A tool chest is carried by a wire handle at each end. This part holds the wire to the chest's wall. Origin: on the wall, behind the middle of the wire's pivot; x along the wall, y up, z out.

The wire is 6 mm thick, with its pivot axis at z = 3.2. It runs straight to x = ±37, bends, and hangs down in two legs at x = ±45 as far as y = -26, where they bend inward. It must hang flat on the wall, swing out, and stop square to it. The grip is then 51 mm from the pivot and lifts 260 N, with bare hands around it.

The wall has four 4.3 mm holes, at x = ±26, y = 24 and x = ±31, y = -19.

Two per chest make 40,000 a year. It gets wet and knocked.

Two jobs meet here: a bearing for the wire and a stop for its legs. One stamping in 2 mm S355 does both.

A raised bridge, 76 mm wide, runs across the plate. Its inside is 6.4 mm high, so the wire turns with 0.4 mm of play and stays close to the wall.

Above it, an ear stands up at each side, centred on a leg. The legs meet the ears' lower edges when the handle is square to the wall. Lifting 260 N at 51 mm, against contact about 14 mm from the pivot, puts some 480 N on each ear. The ear narrows to about 10 mm where it reaches over the leg, which gives some 130 MPa there.

Below the bridge, the foot is 80 mm wide and fits between the hanging legs with 2 mm to spare at each side. The four rivet holes lie in the flats above and below.

It is formed in a progressive die, tumbled for the hands and nickel plated against wet.

The model, in FreeCAD:

```python
"""Handle plate."""

from math import radians, tan
import FreeCAD as App
import Part
from FreeCAD import Vector

HEAVY = 2
RIVET_HOLE = 4.3
SIDES = (-1, 1)
BAIL_D = 6
BAIL_X = 45
BAIL_OFF = 3.2
PLATE_TOP, PLATE_FOOT, BRIDGE_W = 39, -27, 76
BRIDGE_TOP, BRIDGE_ANGLE = 5, 70  # the bridge holds the wire to the wall from corner to corner, which keeps the legs under the ears
EAR_FROM, EAR_TO, EAR_H = 11, 30, 19  # the ears stop the bail square to the wall
PLATE_FOOT_W = 80  # passes through the bail
PLATE_HOLES = [(s * x, y) for s in SIDES for x, y in ((26, 24), (31, -19))]

X, Y, Z = Vector(1, 0, 0), Vector(0, 1, 0), Vector(0, 0, 1)

top, rise, x, foot = BRIDGE_TOP / 2, 2 * BAIL_OFF, BAIL_X + HEAVY / 2, PLATE_FOOT_W / 2
root = top + rise / tan(radians(BRIDGE_ANGLE))


def fillet_along(shape, axis, radius, keep):
    """Fillet the edges parallel to axis whose centre passes keep."""
    edges = [
        e for e in shape.Edges
        if abs(e.tangentAt(e.FirstParameter).dot(axis)) > 0.999 and keep(e.CenterOfMass)
    ]
    return shape.makeFillet(radius, edges)


def channel_block(half_width, bottom, radius):
    """Block along Y with its two lower edges rounded."""
    box = Part.makeBox(2 * half_width, EAR_TO, EAR_H, Vector(-half_width, 0, bottom))
    return fillet_along(box, Y, radius, lambda c: c.z < bottom + 1)


def extrude_side(points):
    """Side profile of (y, z) points, extruded over the full width."""
    wire = Part.makePolygon([Vector(-x, y, z) for y, z in points + points[:1]])
    return Part.Face(wire).extrude(Vector(2 * x, 0, 0))


# Ears: a bent channel, trimmed to the side profile
inside = channel_block(x - HEAVY, HEAVY, HEAVY)
ear_profile = extrude_side(
    [(EAR_FROM, 0), (EAR_TO, 0), (EAR_TO, 6), (8, EAR_H), (BAIL_D / 2, EAR_H), (BAIL_D / 2, 11), (EAR_FROM, 6)]
)
ear_profile = fillet_along(ear_profile, X, 2, lambda c: c.z > 10)
ears = channel_block(x, 0, 2 * HEAVY).cut(inside).common(ear_profile)

# Sheet with the bridge, bent to an inside radius of one thickness
miter = HEAVY * tan(radians(BRIDGE_ANGLE / 2))
sheet_end = PLATE_TOP + HEAVY  # spare length, trimmed by the outline
under = [(PLATE_FOOT, 0), (-root, 0), (-top, rise), (top, rise), (root, 0), (sheet_end, 0)]
over = [
    (sheet_end, HEAVY),
    (root + miter, HEAVY),
    (top + miter, rise + HEAVY),
    (-top - miter, rise + HEAVY),
    (-root - miter, HEAVY),
    (PLATE_FOOT, HEAVY),
]
sheet = extrude_side(under + over)
sheet = fillet_along(
    sheet, X, HEAVY,
    lambda c: abs(c.y) < 10 and HEAVY / 2 < c.z < rise + HEAVY / 2,
)
sheet = fillet_along(
    sheet, X, 2 * HEAVY,
    lambda c: abs(c.y) < 10 and not HEAVY / 2 < c.z < rise + HEAVY / 2,
)

half = [(BRIDGE_W / 2, EAR_TO), (BRIDGE_W / 2, -8), (foot, -12), (foot, PLATE_FOOT)]
points = [Vector(u, v, 0) for u, v in half + [(-u, v) for u, v in reversed(half)]]
crown = Part.Arc(points[-1], Vector(0, PLATE_TOP, 0), points[0]).toShape()
outline_wire = Part.Wire(Part.makePolygon(points).Edges + [crown])
outline = Part.Face(outline_wire).extrude(Vector(0, 0, 2 * rise))
outline = fillet_along(outline, Z, 4, lambda c: abs(c.x) > BRIDGE_W / 2 + 1)

rivet_holes = [
    Part.makeCylinder(RIVET_HOLE / 2, 2 * EAR_H, Vector(u, v, -EAR_H))
    for u, v in PLATE_HOLES
]
plate = sheet.common(outline).fuse(ears).removeSplitter()
for hole in rivet_holes:
    plate = plate.cut(hole)

result = plate.removeSplitter()
Part.show(result)
```
